- Carries one motor of a quadcopter. One pattern must fit all four corners.
- Datum: motor axis; distances run inboard along the arm.
- Motor on top: pilot 10.9 mm across and 1.5 long, four M3 screws from below on a 19 mm circle, at 45° to the arm.
- Two plates grip the root from about 100 mm inboard to the craft's centre line at 136.7. The arm meets that line at 55°, and the opposite arm starts there.
- In the plates: 2.5 mm dowels at 115.7 and 129.2, M3 screws at 108.7 and 122.7.
- A rubber bumper buttons in from below at 38: neck 2.9 mm, head 3.8 mm. The head must stay below the top face, where three 2.2 mm leads lie.
- Load: 22 N upward at the motor, and crashes.
- 1,200 a year.

Bending from 22 N at the end of a 100 mm lever settles the section. I take 6 mm 7075 sheet, 12 mm wide and 14 at the root, and rout two pockets into the underside down to a 1.1 mm skin. The long one narrows from 8.8 to 4.4 mm toward the root, so the walls thicken as the moment grows: about 36 MPa at its outer end and 42 at its inner. The pockets save some 7 g an arm.

The root ends in a symmetrical wedge with flanks at 55°. Either flank can lie along the centre line, so one arm fits every corner. The metal between the pockets holds the bumper's 3 mm hole, with a 4.5 mm counterbore 2.2 deep from above to sink the peg's head. That counterbore is drilled afterwards, since it lies on the other face. Beyond the motor the arm thins to 3 mm and ends in a pierced point.

The model, in OpenSCAD:

```openscad
/* Arm. The long pocket narrows toward the root, so that the arm is about as strong all along it. */

$fn = 96;
eps = 0.01;

MOTOR_Y = 112;
ARM_ANGLE = 55;  // from the long axis
ARM_LENGTH = MOTOR_Y / sin(ARM_ANGLE);  // centre line to motor axis
M3_CLEAR = 3.2;
ARM_T = 6;
ARM_W = 12;
ROOT_W = 14;
MOTOR_PAD_R = 13.5;
ARM_TIP = 27.5;
TIP_X = 12.5;
TIP_T = 3;
ARM_POCKETS = [[-16, 8.8, -34.5, 8.8], [-41.5, 8.8, -98, 4.4]];  // from x and width to x and width, in the underside
ARM_SKIN = 1.1;  // over the pockets
POCKET_CORNER = 1.8;
ROOT_GAP = 0.1;  // left and right arm butt on the centre line
ARM_SCREWS = [14, 28];  // along the arm from the centre line
ARM_DOWELS = [7.5, 21];
DOWEL_D = 2.5;
DOWEL_SLIP = 0.05;
MOTOR_PCD = 19;  // 4 x M3 motor foot
MOTOR_HOLE_ANGLE = 45;
PILOT_HOLE = 11;
PEG_X = -38;
PEG_HOLE = 3;
PEG_BORE = 4.5;
PEG_BORE_H = 2.2;

function xy(c) = [c.x, c.y];
function unit(v) = v / norm(v);

// The arc that rounds corner p between its neighbours a and b.
function corner_arc(a, p, b, radius) =
    let (
        u = unit(a - p),
        w = unit(b - p),
        angle = acos(u * w),
        centre = p + unit(u + w) * radius / sin(angle / 2),
        from = p + u * radius / tan(angle / 2) - centre,
        start = atan2(from.y, from.x),
        sweep = (180 - angle) * sign(cross(p - a, b - p)),
        steps = max(2, ceil(abs(sweep) * $fn / 360))
    )
    [for (i = [0 : steps]) centre + radius * [cos(start + sweep * i / steps), sin(start + sweep * i / steps)]];

// A face from corners [u, v, radius].
module outline(corners) {
    n = len(corners);
    polygon([
        for (i = [0 : n - 1])
            each corner_arc(xy(corners[(i + n - 1) % n]), xy(corners[i]), xy(corners[(i + 1) % n]), corners[i][2])
    ]);
}

// An outline that is symmetric about x, from its corners at y >= 0.
function both_sides(half) = [
    each half,
    for (i = [len(half) - 1 : -1 : 0]) if (half[i].y != 0) [half[i].x, -half[i].y, half[i][2]]
];

// Depth of a 118 degree drill point.
function point_angle(d) = d / 2 / tan(59);

// What is cut right through. Origin on the motor axis, the tip toward +x. The wedge at the root fits any corner.
module arm_blank() {
    root = ROOT_GAP - ARM_LENGTH;
    shoulder = root + ROOT_W / 2 / tan(ARM_ANGLE);
    linear_extrude(ARM_T)
        difference() {
            outline(both_sides([
                [ARM_TIP + 4, 0, 2.6], [12.5, 9.3, 6], [7, MOTOR_PAD_R, 9], [-8, MOTOR_PAD_R, 10], [-15, ARM_W / 2, 6],
                [root + 41, ARM_W / 2, 10], [root + 33, ROOT_W / 2, 10], [shoulder, ROOT_W / 2, 1], [root, 0, 1]
            ]));
            outline(both_sides([[ARM_TIP - 2.5, 0, 1.6], [13.5, 5.2, 1.6]]));
            circle(d = PILOT_HOLE);
            for (k = [0 : 3])
                rotate(MOTOR_HOLE_ANGLE + 90 * k)
                    translate([MOTOR_PCD / 2, 0])
                        circle(d = M3_CLEAR);
            for (s = ARM_SCREWS)
                translate([s - ARM_LENGTH, 0])
                    circle(d = M3_CLEAR);
            for (s = ARM_DOWELS)
                translate([s - ARM_LENGTH, 0])
                    circle(d = DOWEL_D + DOWEL_SLIP);
            translate([PEG_X, 0])
                circle(d = PEG_HOLE);
        }
}

module arm_pocket(x0, w0, x1, w1) {
    outline(both_sides([[x0, w0 / 2, POCKET_CORNER], [x1, w1 / 2, POCKET_CORNER]]));
}

module peg_bore() {
    seat = ARM_T - PEG_BORE_H;
    rotate_extrude()
        polygon([
            [0, ARM_T + eps], [PEG_BORE / 2, ARM_T + eps],
            [PEG_BORE / 2, seat], [0, seat - point_angle(PEG_BORE)]
        ]);
}

module arm() {
    difference() {
        arm_blank();
        for (p = ARM_POCKETS)
            translate([0, 0, -eps])
                linear_extrude(ARM_T - ARM_SKIN + eps)
                    arm_pocket(p[0], p[1], p[2], p[3]);
        translate([TIP_X, -MOTOR_PAD_R, -eps])
            cube([ARM_TIP, 2 * MOTOR_PAD_R, ARM_T - TIP_T + eps]);
        translate([PEG_X, 0, 0])
            peg_bore();
    }
}

arm();
```
